One bolt holds each fuel cell stack together and also carries its hydrogen, at 0.25 bar and moist. We need twenty a year; schools tighten them with a spanner.

All lengths run from the underside of the head. Three disc springs, 16 mm outside and 8.2 mm bore, take the first 3 mm and keep 900 N. Then comes an end plate, 4 mm thick, with an 8.2 mm bore that must be sealed on the bolt by an O-ring, 5.5 x 1.5 mm. A plastic sleeve with a 5.2 mm bore follows, free to turn, between 6.6 and 48.5 mm. It has 2 mm cross holes, 2.5 mm from each end and 36 mm apart. A closed nut has its M5 thread from 48.5 to 61.3 mm.

Gas arrives inside the nut, beyond the bolt's tip. It must sweep past all the cells outside the sleeve before it reaches a purge valve with a 3.5 mm long M5 stud, in the head.

The bolt must not be hollow right through, or gas would go straight to the purge valve. I drill 2 mm bores from both ends and leave the middle solid. Each bore opens through a 1 mm cross hole into a ring groove at 9.1 or 45.1 mm, opposite the sleeve's holes however the sleeve turns.

Stainless steel 316 stands wet hydrogen. It is turned from 10 mm hexagon bar, so the spanner's flats need no milling. The head is 8 mm high, to hold the valve's M5 port.

A collar of 8.1 mm, 6.6 long, guides the springs and enters the end plate. Its groove, 5.8 mm in diameter, squeezes the O-ring by 20%.

The shank is 5 mm and 60 long, with 13 mm of thread. The weakest sections are the bored thread and the feed grooves, with about 9.6 mm² each: 900 / 9.6 = 94 MPa. While the spanner turns the bolt, a thread friction of 0.2 also twists it with 0.58 N m, which puts 48 MPa of shear on the bored thread. Together that is √(94² + 3 × 48²) = 125 MPa, about 60% of the steel's yield of 205 MPa, so it holds.

The model, in CadQuery:

```python
"""Tie bolt. Clamps the stack through the disc springs, which its collar guides. Gas enters by its tip, and leaves for the purge by the port in its head."""

import math

import cadquery as cq

PORT_D = 5
PORT_CORE = 4.2
SLEEVE_L = 41
BOLT_D = 5
BOLT_L = 60
BOLT_AF = 10
BOLT_HEAD = 8
COLLAR_D, COLLAR_L, COLLAR_LAND, COLLAR_GROOVE_D, COLLAR_EDGE = 8.1, 6.6, 0.8, 5.8, 0.2
PORT_DEPTH, BOLT_BORE, FEED_AT, FEED_D, FEED_GROOVE_D, GROOVE_W = 5, 2, 2.5, 1, 4.4, 2
TAP_RUN_OUT = 1.5
FEED_PITCH = SLEEVE_L - 2 * FEED_AT
BOLT_FEEDS = (-COLLAR_L - FEED_AT, -COLLAR_L - FEED_AT - FEED_PITCH)
COLLAR_GROOVE = COLLAR_LAND + GROOVE_W / 2 - COLLAR_L
BOLT_GROOVES = [(COLLAR_GROOVE_D, COLLAR_GROOVE), *((FEED_GROOVE_D, z) for z in BOLT_FEEDS)]

bolt = (
    cq.Workplane("XY")
    .polygon(6, BOLT_AF / math.cos(math.pi / 6))
    .extrude(BOLT_HEAD)
    .faces("<Z").workplane()
    .circle(COLLAR_D / 2)
    .extrude(COLLAR_L)
    .faces("<Z").edges().chamfer(COLLAR_EDGE)
    .faces("<Z").workplane()
    .circle(BOLT_D / 2)
    .extrude(BOLT_L - COLLAR_L)
    .faces("<Z").edges().chamfer(0.5)
)

for d, z in BOLT_GROOVES:
    bolt = bolt.cut(
        cq.Workplane("XY", origin=(0, 0, z - GROOVE_W / 2))
        .circle(d / 2 + BOLT_D)
        .circle(d / 2)
        .extrude(GROOVE_W)
    )

bolt = (
    bolt
    .faces(">Z").workplane(origin=(0, 0, 0)).hole(PORT_D, PORT_DEPTH)
    .faces(">Z").workplane(origin=(0, 0, 0)).hole(PORT_CORE, PORT_DEPTH + TAP_RUN_OUT)
    .faces(">Z").workplane(origin=(0, 0, 0)).hole(BOLT_BORE, BOLT_HEAD - BOLT_FEEDS[0] + 1)
    .faces("<Z").workplane(origin=(0, 0, 0)).hole(BOLT_BORE, BOLT_L + BOLT_FEEDS[1] + 1)
)

feeds = (
    cq.Workplane("XZ")
    .pushPoints([(0, z) for z in BOLT_FEEDS])
    .circle(FEED_D / 2)
    .extrude(BOLT_D, both=True)
)

result = bolt.cut(feeds)
```
